Two of these carriers, one above the other with 74 mm between them, hold a 10 kg battery out beside a drone's hub; both sides of the aircraft use a pair, so 400 are needed a year. From the hub's centre, with x outward, each is bolted to two arm roots on lines at +22.5° and -22.5°, by M5 screws 259 and 283 mm out along each line, 21 mm to either side of it. The arms hinge 298 mm out on those lines and fold up past the upper carrier; they take 27 mm to either side from 290 mm outward, and 34 mm at a bolt 360 mm out. The battery drops through at x = 450 in a PP guide with 10 mm corners, which is caught between the pair, and M5 thumb screws hold it at y = ±97. The guide's walls measure 234 x 164 mm at their widest, between the carriers, and taper to 233.7 x 163.7 mm in the lower one and 232.9 x 162.9 mm in the upper; between the two, ribs on all four walls stand out 3.5 mm further and catch it. At full thrust, with the hose on and an empty tank, the battery weighs down with 250 N. Spray reaches everything.

A flat part with many openings suits laser cutting, here from 3 mm 6061 sheet, which stands spray uncoated.

The pair works as a cantilever. The 250 N acts about 200 mm outside the arm roots, and 50 N m over the 77 mm between the sheets gives some 650 N of pull in one and push in the other. Flat sheets carry that well, if they are kept apart: four M4 holes at x = 375 and 545, y = ±92, take posts close round the battery. Nothing braces the sheets diagonally, so the 250 N bends them too: 63 N in each of the four strips, over the 105 mm from arm root to post, makes 3.3 N m at each end and some 130 MPa beside a post's hole. That is under half the 276 MPa at which 6061-T6 yields, so the sheet must be T6, and the posts' screws tight.

The window is 235 x 165 mm, with strips 21.5 mm wide beside it and 10.5 mm at the outer end. At 234 x 164 mm, the guide's own widest size, it would be too tight: the guide would have 0.3 mm of play in all at the lower carrier, and over this length PP grows about 0.02 mm per degree more than aluminium, so 15 degrees of warming would jam it. The extra millimetre makes the play 1.3 mm, enough for some 65 degrees. The guide's ribs still overlap the window's edge by 2.4 mm at the upper carrier and 2.9 mm at the lower. Holes of 6.4 mm at y = ±97 take clinch nuts for the thumb screws, since 3 mm of aluminium is thin for a thread used daily. A second opening, 40 x 110 mm near the hub, takes out 35 g.

The outline is symmetrical about x, so one part serves above, below, left and right.

CAD program (CadQuery, mm):

```python
"""Battery carrier."""

import math

import cadquery as cq

CLEAR = {3: 3.4, 4: 4.5, 5: 5.5, 6: 6.6, 8: 9}
ARMS = 8
HINGE_R = 298
AZIMUTHS = [360 / ARMS * (k + 0.5) for k in range(ARMS)]
FORK_BACK = -45
FORK_W = 60
FORK_MID = -27
FORK_SCREWS = [(FORK_MID + x, y) for x in (-12, 12) for y in (-21, 21)]
PLATE_T = 3
PLATE_TIP = 288
WALL_X = 262
BATTERY_X = 450
CARRIER_END = 578
CARRIER_HALF = 104
CARRIER_POSTS = [(x, y) for x in (375, 545) for y in (-92, 92)]
LATCH_Y, CLINCH_HOLE = 97, 6.4
CARRIER_WINDOW, WINDOW_R = (235, 165), 10  # 1 mm over the guide's widest size, since PP grows more than aluminium when warm


def turned(points, azimuths):
    return [
        (x * math.cos(a) - y * math.sin(a), x * math.sin(a) + y * math.cos(a))
        for a in map(math.radians, azimuths)
        for x, y in points
    ]


def on_arms(points, arms=range(ARMS)):
    """Points given from the hinge of each arm, in the hub's plan."""
    return turned([(HINGE_R + x, y) for x, y in points], [AZIMUTHS[k] for k in arms])


edge, tip = -FORK_W / 2 - 1, PLATE_TIP - HINGE_R
side = [
    (WALL_X - 4, 55),
    *on_arms([(FORK_BACK - 2, edge), (FORK_BACK - 2, FORK_W / 2), (tip, FORK_W / 2), (tip, edge)], [0]),
    (CARRIER_POSTS[0][0] - 20, CARRIER_HALF),
    (CARRIER_END, CARRIER_HALF),
]
part = (
    cq.Workplane("XY")
    .polyline([(x, -y) for x, y in side] + side[::-1])
    .close()
    .extrude(PLATE_T)
    .edges("|Z")
    .fillet(2)
)
for x, size, r in ((BATTERY_X, CARRIER_WINDOW, WINDOW_R), (298, (40, 110), 12)):
    window = cq.Workplane("XY").box(*size, 4 * PLATE_T).edges("|Z").fillet(r)
    part = part.cut(window.translate((x, 0, 0)))

for points, d in (
    (on_arms(FORK_SCREWS, (0, 7)), CLEAR[5]),
    (CARRIER_POSTS, CLEAR[4]),
    ([(BATTERY_X, s * LATCH_Y) for s in (1, -1)], CLINCH_HOLE),
):
    part = part.faces(">Z").workplane(origin=(0, 0, 0)).pushPoints(points).hole(d)

result = part
```
